At the top of a guard tower, two posts need a tie between them. Both are slotted aluminium profile, 45 mm square with a 10 mm slot in the middle of each face, and stand 140 mm apart, face to face. The tie's top should be level with theirs.

The rear post has a 7.5 mm key hole, 22.5 mm below its top, that leads through to the slot facing the tie. The front post has none that can be used: another bar covers its far side. That end has to be held from below, by a standard profile bracket with 58 mm legs and M8 screws.

A clear pane hangs between the posts and ends 48 mm below their tops. Its upper corner at the front post is cut away by 58 mm each way, which leaves the bracket 3 mm free. Nothing is fixed to the tie, but reckon with somebody pulling on it with 300 N. One per tower, 20 towers a year, indoors.

The two ends can't be joined alike, and that shapes this short bar. I saw it to 140 mm from the same 45 mm slotted 6063 profile as the posts. It then lies flush with them and ends 3 mm above the pane.

The rear end has its core tapped M10, 25 mm deep. The core lies 22.5 mm below the top, in line with the key hole, so a bolt head in the post's slot can be tightened from behind. The front end stays untapped, because no key would reach a bolt there. The bracket takes the slot in the bar's underside instead, and the slot needs no drilling.

A pull of 300 N in the middle makes only 300 × 140 / 4 = 10.5 N m, so the section follows from the posts, not from strength. The sawn ends have their outer edges broken by 0.3 mm, and the bar is anodised.

The model, in CadQuery:

```python
"""Short roof rail, drawn on end: z runs from its front end to its tapped rear end, and y points up in the tower."""

import cadquery as cq

PITCH = {3: 0.5, 4: 0.7, 5: 0.8, 6: 1.0, 8: 1.25, 10: 1.5, 12: 1.75, 16: 2.0}  # ISO metric coarse
EDGE_BREAK = 0.3  # on the cut edges that a hand meets, where a piece is too large to tumble
GRID, PROFILE_EDGE, PROFILE_WALL = 45.0, 3.0, 2.4
HALF = GRID / 2
SLOT_MOUTH, SLOT_LIP, SLOT_WIDTH, SLOT_SHOULDER, SLOT_DEPTH, SLOT_FLOOR = 10.2, 4.5, 20.0, 9.9, 13.5, 12.8
CORE_BOLT, CORE_THREAD = 10, 25.0
CORNER_VOID = 7.6
TOWER_DEPTH = 630.0
MID_Y = 422.5
REAR_Y = TOWER_DEPTH - HALF

length = REAR_Y - MID_Y - GRID

half_slot = [
    (SLOT_MOUTH / 2, 1),
    (SLOT_MOUTH / 2, -SLOT_LIP),
    (SLOT_WIDTH / 2, -SLOT_LIP),
    (SLOT_WIDTH / 2, -SLOT_SHOULDER),
    (SLOT_FLOOR / 2, -SLOT_DEPTH),
]
slot = (
    cq.Workplane("XY", origin=(0, HALF, 0))
    .polyline([(-x, y) for x, y in half_slot] + half_slot[::-1])
    .close()
    .extrude(length)
)

bar = (
    cq.Workplane("XY")
    .box(GRID, GRID, length, centered=(True, True, False))
    .edges("|Z")
    .fillet(PROFILE_EDGE)
    .faces("<Z or >Z")
    .edges()
    .chamfer(EDGE_BREAK)
)
for turn in (0, 90, 180, 270):
    bar = bar.cut(slot.rotate((0, 0, 0), (0, 0, 1), turn))

inset = 2 * PROFILE_WALL + CORNER_VOID
voids = (
    cq.Workplane("XY")
    .rarray(GRID - inset, GRID - inset, 2, 2)
    .rect(CORNER_VOID, CORNER_VOID)
    .extrude(length)
)
core = cq.Workplane("XY").circle((CORE_BOLT - PITCH[CORE_BOLT]) / 2).extrude(length)
thread = cq.Workplane("XY", origin=(0, 0, length)).circle(CORE_BOLT / 2).extrude(-CORE_THREAD)

result = bar.cut(voids).cut(core).cut(thread)
```
